Driven end of a swinging arm frame: the shaft takes torque from a rocker and passes it to a tube that carries the arms.

Datum: the rocker's face nearest the tube. Outward is positive.
- Rocker: 100 thick, held by a bought locking assembly of bore 120 and length 96.
- Spherical roller bearing on an adapter sleeve for a 125 shaft: sleeve from -100 to -18. A shaft seal for 125 runs just inboard of it.
- Two 20 mm steel discs in the tube, bore 125.3, centred at -215 and -460, joined to the shaft for good.

Torque up to 20 kN m, reversing. The rocker's connecting rod pulls with up to 56 kN in a plane at -40. Bearing and rocker are fitted from the outer end on site, without a press. Twelve a year.

The discs are welded on, so the steel must weld well: S355 bar, turned in one piece.

There are two diameters, 125 for 490 and then 120 for 100. The bearing's sleeve and the seal slide over the 120 seat before they reach their own, and the 2.5 mm shoulder between the two is the stop for the locking assembly. Chamfers of 1.5 at the end and 1.25 at the shoulder lead the parts on.

The smaller end carries the full torque: 16 x 20 kN m / (π x 120³) = 59 MPa of shear. The connecting rod adds 56 kN x 40 mm = 2.2 kN m of bending, or 13 MPa. Both are low for S355.

The locking assembly grips a plain seat, so there is no keyway to weaken the shaft or fix the rocker's angle. The inner end runs 20 past the last disc, which leaves room for a fillet on both of its sides.

The part in build123d (millimetres):

```python
"""Main shaft."""

from build123d import *

SHAFT_D = 125
SEAT_D = 120
LEVER_X = 2210
LEVER_T = 100
SHAFT_ROOT = 1720


def stepped(start, *steps, lead=1, bore=False):
    """(radius, z) along round steps of (diameter, length), with a lead-in chamfer on each free corner."""
    sign, radii, points, z = -1 if bore else 1, [1e6 * bore, *(d / 2 for d, _ in steps), 1e6 * bore], [], start
    for k, (d, length) in enumerate(steps):
        before, after = (max(0, min(lead, length / 3, sign * (d / 2 - radii[k + j]) / 2)) for j in (0, 2))
        points += [(d / 2 - sign * before, z), (d / 2, z + before)] if before > 0.1 else [(d / 2, z)]
        z += length
        points += [(d / 2, z - after), (d / 2 - sign * after, z)] if after > 0.1 else [(d / 2, z)]
    return points


def half_section(outside, inside=None):
    """The half section of a turned piece, to be revolved about z."""
    with BuildSketch(Plane.XZ) as section:
        Polygon(*outside, *(inside or [(0, outside[0][1]), (0, outside[-1][1])])[::-1], align=None)
    return section.sketch


MAIN_SHAFT = stepped(SHAFT_ROOT - LEVER_X, (SHAFT_D, LEVER_X - SHAFT_ROOT), (SEAT_D, LEVER_T), lead=1.5)

with BuildPart() as shaft:
    revolve(half_section(MAIN_SHAFT), Axis.Z)

result = shaft.part
```
